The forearm of a press tending arm turns on a hollow ring gear in an oil bath. Behind the gear, the oil must be kept from a dry room full of cables, which pass through the middle. This part turns with the gear and gives the seal something to run on.

Distances are rearward from the gear's rear face.

- Gear bore: 85 mm, open for more than 60 mm in front of that face.
- Lip seal for an 85 mm track: 22 to 30 mm, in a bulkhead whose bore is 90 mm.
- A drive pinion's end lies 49 mm from the axis, close behind the gear.
- Inside: a 53.8 mm pipe, with a 10 mm cable bundle beside it.
- Speed 72 rpm; no load beyond the seal's drag.
- 1500 a year.

The cables set the inside. A bore of 80 mm leaves 13 mm around the pipe for the 10 mm bundle. With the 85 mm seal track, that makes a wall of 2.5 mm.

I turn the sleeve from C45 tube. The front 12 mm are 85.08 mm and are pressed into the gear's bore, with no screws or keys, since only seal drag turns it. Even if the thin sleeve took all of the 0.08 mm, its stress would be about 200 MPa, which C45 carries.

An 88 mm collar, 3 mm long, stops against the gear and sets the depth. At 44 mm radius it clears the pinion's end. The sleeve ends 31 mm behind the gear, so it passes right through the seal, and its track is ground because a turned surface would wear the lip. The rim is chamfered to lead the lip on, 1.5 mm deep at 30° to the axis. A chamfer of only 0.5 mm would leave it 84 mm across, while the free lip of an 85 mm seal is about 83.5 mm or less, so the rim could fold the lip and let oil into the cable room. With 1.5 mm the rim is 82 mm across, and the full track still reaches 28.4 mm behind the gear, well past the lip on the seal's oil side.

The model, in build123d:

```python
"""J4 sleeve. z runs forward along the axis, and the gear's rear face lies at z = 178."""

import math
from collections import namedtuple
from build123d import *

Hole = namedtuple("Hole", "at out d depth thread ream counterbore countersink", defaults=(0, False, (0, 0), 0))
Round = namedtuple("Round", "start outside inside grooves", defaults=((), ()))  # a turned shape; steps: (diameter, up to z); grooves: (root diameter, middle, width)
Gear = namedtuple("Gear", "module teeth shift stub thin", defaults=(0, 0, 0.05))  # stub: modules turned off the tips; thin: taken off each tooth for backlash
Ring = namedtuple("Ring", "pinion teeth offset inner outer")  # a face gear, and the offset of its pinion
WAYS = {sign + name: Vector(*(float(sign + "1") * (k == i) for k in range(3))) for i, name in enumerate("XYZ") for sign in "+-"}
PITCH = {2.5: 0.45, 3: 0.5, 4: 0.7, 5: 0.8, 6: 1, 8: 1.25, 10: 1.5, 16: 2}
REAMER_STOCK, REAMER_STOP = 0.5, 0.5  # a large reamer takes this off the diameter, and stops this short of the drill's point
GROOVE_W = 2.4
GROOVE_H = 1.35


def polar(r, angle, centre=(0, 0)):
    return centre[0] + r * math.cos(math.radians(angle)), centre[1] + r * math.sin(math.radians(angle))


def on(way, level, points=((0, 0),), frame=Location()):
    """Places on the face that looks that way; a point gives the two other coordinates, in the order x, y, z."""
    k, plane = "XYZ".index(way[1]), Plane(frame)
    out = plane.from_local_coords(WAYS[way]) - plane.origin
    return [(plane.from_local_coords((*p[:k], level, *p[k:])), out) for p in points]


def tapped(places, m, length, **more):
    return [Hole(*p, m, length + 3 * PITCH[m], length, **more) for p in places]


def tip_radius(gear):
    return gear.module * (gear.teeth / 2 + 1 + gear.shift - gear.stub)


def pinion_height(ring):
    """From the root plane of a face gear to its pinion's axis."""
    return tip_radius(ring.pinion) + 0.25 * ring.pinion.module


def bearing_to(a, b):
    return math.degrees(math.atan2(b[1] - a[1], b[0] - a[0]))


FOREARM_L = 700
FLANGE_X = 75
LEAD_IN = 0.5
RAMP = 2
PRESS = 0.02
ABOVE = 0.2
TIGHT, EASY = 0.01, 0.1  # a k5 journal or an N6 seat; a large milled seat for a bought unit
CLAMP_GAP, SHIM_T = 0.1, 0.5  # the air under a ring that clamps a bearing; the middle size of a ground shim, of 0.3 to 0.7 in steps of 0.01
LAY_PINION = Gear(0.8, 14, 0.3, thin=0.02)
FACE_PINION = Gear(1.5, 11, 0.45, 0.15, 0.06)
J4_RING, J5_RING = Ring(FACE_PINION, 72, -14, 54.5, 63), Ring(FACE_PINION, 51, -15, 40, 47)
J6_RING, FLANGE_RING = Ring(FACE_PINION, 38, 14, 31, 35.5), Ring(FACE_PINION, 47, 0, 34, 39.5)
WHEEL_KEY = 3
RING_KEY = 4
HEAD_KEY = 5
KEY_SEAT = {2: (1.2, 1), 3: (1.8, 1.4), 4: (2.5, 1.8), 5: (3, 2.3), 6: (3.5, 2.8), 8: (4, 4.3)}  # depth in shaft and hub, to DIN 6885 but for the hub of the 8 mm key, which is 1 mm deeper
BULKHEAD_X = (148, 158)
J4_ROOT_X = 178
J4_BEARING_X = (231, 243)
J4_LID = 128
J4_BEARINGS = (68, 110)
J4_WHEEL_Z = 119
WALL_X = (554, 568)
WRIST_REAR = WALL_X[1] - FOREARM_L
J5_BEARING_V, J5_ROOT_V, J6_ROOT_V = (56, 71), 76, 79.5  # to the right of the wrist's centre
GEAR_FLOOR, PINION_BEARINGS, WHEEL_W, WHEEL_PLANES = 102, (54, 96), 8, (105, 114, 123)  # behind the wrist's centre
J5_BEARINGS = (PINION_BEARINGS[0], PINION_BEARINGS[1] - 6)  # the J5 pinion shaft has two ball bearings side by side
HEAD_X = (-40, 44)
J6_BEARING_X = (50, 58)
HEAD_KEY_V = (42.5, 54.5)
PINION_HUB, JOURNAL, LAY_JOURNAL, CROSS_JOURNAL, FLANGE_JOURNAL, NEEDLE_D, NEEDLE_W = 5, 10 + TIGHT, 9 + TIGHT, 12 + TIGHT, 60 + PRESS, 14, 13
J6_SEAT_D = 8
J6_KEY = 2
J6_RECESS = 3
J6_SEAT = (WHEEL_PLANES[2] - PINION_HUB, WHEEL_PLANES[2] + WHEEL_W - J6_RECESS - 0.5)
PINION_D = 2 * tip_radius(FACE_PINION)
J4_SHAFT, J5_SHAFT, J6_SHAFT = (  # the needles run on the shaft itself, which keeps the size of the pinion's root up to the rear bearing
    Round(start, ((PINION_D, front - 0.5), (NEEDLE_D, front + NEEDLE_W + 1), (NEEDLE_D - EASY, rear), (JOURNAL, end))) for start, (front, rear), end in (
        (49, J4_BEARINGS, J4_LID - 1), (36.5, J5_BEARINGS, WHEEL_PLANES[0] + WHEEL_W + WHEEL_KEY), (24, PINION_BEARINGS, J6_SEAT[0])))
J6_SHAFT, J6_SHAFT_HOLE = J6_SHAFT._replace(outside=(*J6_SHAFT.outside, (J6_SEAT_D - TIGHT, J6_SEAT[1]))), tapped(on("+Z", J6_SEAT[1]), 3, 7.5)
LAYSHAFT = Round(GEAR_FLOOR - 6, ((6, GEAR_FLOOR), (8.5, WHEEL_PLANES[0] - 0.5), (2 * tip_radius(LAY_PINION), WHEEL_PLANES[1]), (LAY_JOURNAL, 127), (8.9, -WRIST_REAR), (6, 5 - WRIST_REAR)))
CROSS_TEETH, CROSS_BEARINGS, CROSS_END = (33, 41), (42, 48, 70), 88
CROSS_SPAN = CROSS_BEARINGS[2] - CROSS_BEARINGS[1] - 6
CROSS_SHAFT = Round(CROSS_TEETH[0], ((PINION_D, CROSS_TEETH[1]), (14, CROSS_BEARINGS[0]), (CROSS_JOURNAL, CROSS_END - 0.5)))
J4_HUB_END = J4_ROOT_X - J4_BEARING_X[1] + CLAMP_GAP
RING_BLANKS = {
    J4_RING: Round(J4_HUB_END, ((110 + PRESS, J4_ROOT_X - J4_BEARING_X[0]), (119, -8), (2 * J4_RING.outer, 0)), ((85, 0),)),
    J5_RING: Round(CROSS_BEARINGS[0] - J5_ROOT_V, ((35 - TIGHT, J5_BEARING_V[1] - J5_ROOT_V + SHIM_T), (58, -4), (2 * J5_RING.outer, 0)),
                   ((24 - TIGHT, -6 - CROSS_SPAN), (21, -6), (24 - TIGHT, 0))),
    J6_RING: Round(-3, ((2 * J6_RING.outer, 0), (24, CROSS_END - J6_ROOT_V)), ((CROSS_JOURNAL, CROSS_END - J6_ROOT_V),)),
    FLANGE_RING: Round(pinion_height(FLANGE_RING) - J6_BEARING_X[0], ((67, -5), (2 * FLANGE_RING.outer, 0)), ((FLANGE_JOURNAL - 3 * PRESS, 0),))}
J4_SLEEVE = Round(BULKHEAD_X[0] - 1, ((85, J4_ROOT_X - 3), (88, J4_ROOT_X), (85 + 4 * PRESS, J4_ROOT_X + 12)), ((80, J4_ROOT_X + 12),))
SEAL_LEAD = (1.5, 2.6)  # the rim's chamfer, which leads the seal's lip on: depth and length, for 30 degrees to the axis
TOOL_FLANGE = Round(HEAD_X[0] + 1, ((55, 6), (FLANGE_JOURNAL, J6_BEARING_X[1]), (66, 60), (70, FLANGE_X)), ((50, FLANGE_X),), ((58.8, pinion_height(FLANGE_RING) - 0.7, 1.6),))
KEYS = {J4_SHAFT: (JOURNAL, WHEEL_KEY, J4_WHEEL_Z, J4_WHEEL_Z + WHEEL_W), CROSS_SHAFT: (CROSS_JOURNAL, RING_KEY, 79, 87), TOOL_FLANGE: (FLANGE_JOURNAL, RING_KEY, 16, 36),
        RING_BLANKS[J5_RING]: (35 - TIGHT, HEAD_KEY, *(v - J5_ROOT_V for v in HEAD_KEY_V)), LAYSHAFT: (LAY_JOURNAL, WHEEL_KEY, WHEEL_PLANES[1] + 2, WHEEL_PLANES[1] + 2 + WHEEL_W),
        J5_SHAFT: (JOURNAL, WHEEL_KEY, WHEEL_PLANES[0], WHEEL_PLANES[0] + WHEEL_W), J6_SHAFT: (J6_SEAT_D - TIGHT, J6_KEY, J6_SEAT[1] - WHEEL_W, J6_SEAT[1])}  # shaft, width, from, to


def across(way, level=0):
    """The sketch plane square to that axis, with the two other coordinates in the order x, y, z."""
    return {"X": Plane.YZ.offset(level), "Y": Plane.XZ.offset(-level), "Z": Plane.XY.offset(level)}[way]


def polygon(points):
    return Face(Wire.make_polygon([p for p, q in zip(points, [*points[1:], points[0]]) if math.dist(p, q) > 1e-6]))


def belt(circles, grow=0):
    """The outline that runs anticlockwise round circles (u, v, radius); a negative radius makes a hollow corner."""
    circles = [(u, v, r + grow) for u, v, r in circles]
    normals = [bearing_to(a, b) - math.degrees(math.acos((a[2] - b[2]) / math.dist(a[:2], b[:2]))) for a, b in zip(circles, [*circles[1:], circles[0]])]
    edges = []
    for k, c in enumerate(circles):
        after, sweep_angle = circles[(k + 1) % len(circles)], (normals[k] - normals[k - 1]) % 360 - 360 * (c[2] < 0)
        edges.append(Edge.make_three_point_arc(*(polar(c[2], normals[k - 1] + sweep_angle * f, c) for f in (0, 0.5, 1))))
        edges.append(Edge.make_line(polar(c[2], normals[k], c), polar(after[2], normals[k], after)))
    return Face(Wire(edges))


def spun(points, place=Location()):
    """A solid of revolution about z through corners (radius, z) or (radius, z, fillet)."""
    face = polygon([p[:2] for p in points])
    for r, z, size in (p for p in points if len(p) == 3):
        face = face.fillet_2d(size, [face.vertices().sort_by_distance((r, z, 0))[0]])
    return place * Solid.revolve(Plane.XZ * face, 360, Axis.Z)


def half_section(shape, lead_in=LEAD_IN):
    """The corners (radius, z) of a turned shape, with a lead-in on every outside edge and a ramp at a slight step."""
    sides = []
    for steps in (shape.outside, shape.inside or ((0, shape.outside[-1][1]),)):
        starts = [shape.start, *(z + RAMP * (abs(after - d) < 0.3) for (d, z), (after, _) in zip(steps, steps[1:]))]
        sides.append([(d / 2, level) for (d, z), z0 in zip(steps, starts) for level in (z0, z)])
    sharp, points = [Vector(*p) for p in sides[0] + sides[1][::-1]], []
    for a, b, c in zip([sharp[-1], *sharp], sharp, [*sharp[1:], sharp[0]]):
        size = min(lead_in, round((b - a).length / 4, 1), round((c - b).length / 4, 1))
        broken = b.X > 0 and size and (b - a).cross(c - b).Z > 0
        points += [b + (a - b).normalized() * size, b + (c - b).normalized() * size] if broken else [b]
    return [(p.X, p.Y) for p in points]


def section_of(shape, lead_in=LEAD_IN):
    section = polygon(half_section(shape, lead_in))
    for d, middle, width in shape.grooves:
        section -= Pos(d / 2 + 2, middle) * Face.make_rect(4, width)
    return Plane.XZ * section


def cut(*tools):
    add(list(tools), mode=Mode.SUBTRACT)


def drill(*patterns):
    """Holes with their drill points, counterbores and countersinks; threads stand at the major diameter."""
    for holes in filter(None, patterns):
        tools = []
        for h in holes:
            r, core = h.d / 2, (h.d - PITCH[h.d]) / 2 if h.thread else (h.d - REAMER_STOCK * (h.ream and h.d > 13)) / 2
            wide, deep = h.counterbore[0] / 2, h.counterbore[1]
            mouth = [(wide, -ABOVE), (wide, deep), (r, deep)] if deep else [(h.countersink / 2 + ABOVE, -ABOVE), (r, h.countersink / 2 - r)] if h.countersink else [(r, -ABOVE)]
            full = h.thread or h.depth - REAMER_STOP
            thread = [(r, full), (core, full)] if core < r else []
            tools.append(spun([(0, -ABOVE), *mouth, *thread, (core, h.depth), (0, h.depth + 0.6 * core)], Plane(h.at, z_dir=-h.out).location))
        cut(*tools)


def ringed(circles, grow=0):
    return belt(circles, grow) if len(circles) > 1 else Face(Wire.make_circle(circles[0][2] + grow))


def groove(*grooves):
    cut(*(g.face * Solid.extrude((ringed(g.circles, GROOVE_W / 2) - ringed(g.circles, -GROOVE_W / 2)).face(), (0, 0, -GROOVE_H)) for g in grooves))


def keyseat(d, width, start, end):
    """The milled seat in a shaft, on +x; its round ends lie beyond the key."""
    return Solid.extrude(across("X", d / 2 - KEY_SEAT[width][0]) * belt([(0, start, width / 2), (0, end, width / 2)]), (width, 0, 0))


shape = J4_SLEEVE
holes = ()
lead_in = LEAD_IN
face_groove = None
rim, track = shape.start, shape.outside[0][0] / 2
beyond = ABOVE * SEAL_LEAD[1] / SEAL_LEAD[0]  # how far the chamfer's cutter runs on along the axis, at both ends

with BuildPart() as piece:
    revolve(section_of(shape, lead_in), Axis.Z)
    cut(spun([(track - SEAL_LEAD[0] - ABOVE, rim - beyond), (track + ABOVE, rim - beyond), (track + ABOVE, rim + SEAL_LEAD[1] + beyond)]))
    drill(holes)
    if shape in KEYS:
        cut(keyseat(*KEYS[shape]))
    if face_groove:
        groove(face_groove)

result = piece.part
```
